A tilting sonar arm needs a hard stop at 82° either way, before the sonar can hit its own pedestal. The arm's flat underside lies 56 mm above the tilt axis, is 44 mm wide fore and aft, and offers two M5 screws from above, 12 mm fore and aft of the axis. Below it runs the drive's horizontal tube, 39 mm in radius about the tilt axis; a vertical column of the same radius meets it from below, and its front and back are free from 15 mm under the axis downward. The drive can stall against the stop with 35 N m, in sea water; 20 stops a year will do.

One block under the arm can stop both directions if it straddles the tube and has a horn at each side. Its outline is milled from 15 mm thick 6061-T6, then anodised.

The arch between the horns has a radius of 43 mm, which clears the tube by 4 mm. Each horn's lower face is angled so that at 82° it lies parallel to the column's side, touching it from 18 to 36 mm below the axis. Higher up the column's side has not yet begun.

At mid-face the stall torque gives 35 / 0.027 = 1.3 kN. The horn is about 19 mm deep where it leaves the arm's edge, so the bending stress there is only about 20 MPa even with the load at the tip.

The two M5 threads stand 12 mm from the middle, where the arch leaves nearly 15 mm of metal, and are 9.5 mm deep. The push passes outside the arm's edge, by 13 mm at mid-face and 22 mm at the tip, so the flat top bears on that edge and the block pulls on its screws. At the tip that is 35 / 0.036 = 0.97 kN on 22 mm, or 21 N m. Even the nearer screw alone, 10 mm from the edge, would hold it with 2.1 kN, and an M5 stainless screw of class 70 yields at about 6 kN.

The model, in CadQuery:

```python
"""Tilt stop."""

import math
import cadquery as cq

TUBE_R = 39
TILT_STOP, STOP_W, STOP_FACE, STOP_SCREW = 82, 15, (18, 36), 12  # the tilt stop
ARM_W = 44
ARM_RISE = 56
PITCH = {2: 0.4, 3: 0.5, 4: 0.7, 5: 0.8, 6: 1, 8: 1.25, 12: 1.5, 16: 1.5}
SIDES = (-1, 1)


def sind(angle):
    return math.sin(math.radians(angle))


def cosd(angle):
    return math.cos(math.radians(angle))


def drilled(body, places, d, depth):
    return body.faces(">Z").workplane(origin=(0, 0, ARM_RISE)).pushPoints(places).hole(d, depth)


def tapped(body, places, m, depth):
    """A blind thread, drilled two pitches deeper."""
    body = drilled(body, places, m, depth)
    return drilled(body, places, round(m - PITCH[m] + 0.01, 1), depth + 2 * PITCH[m])


STOP_SCREWS = [(k * STOP_SCREW, 0) for k in SIDES]


def make_tilt_stop():  # it hangs under the arm, astride the cross tube; either horn lands flat on the column
    root, tip = [(TUBE_R * cosd(TILT_STOP) + drop * sind(TILT_STOP), TUBE_R * sind(TILT_STOP) - drop * cosd(TILT_STOP)) for drop in STOP_FACE]
    stop = (
        cq.Workplane("XZ")
        .moveTo(-root[0], root[1])
        .threePointArc((0, math.hypot(*root)), root)
        .lineTo(*tip)
        .lineTo(tip[0], tip[1] + 7)
        .lineTo(ARM_W / 2, ARM_RISE)
        .lineTo(-ARM_W / 2, ARM_RISE)
        .lineTo(-tip[0], tip[1] + 7)
        .lineTo(-tip[0], tip[1])
        .close()
        .extrude(STOP_W / 2, both=True)
    )
    return tapped(stop, STOP_SCREWS, 5, 9.5)


result = make_tilt_stop()
```
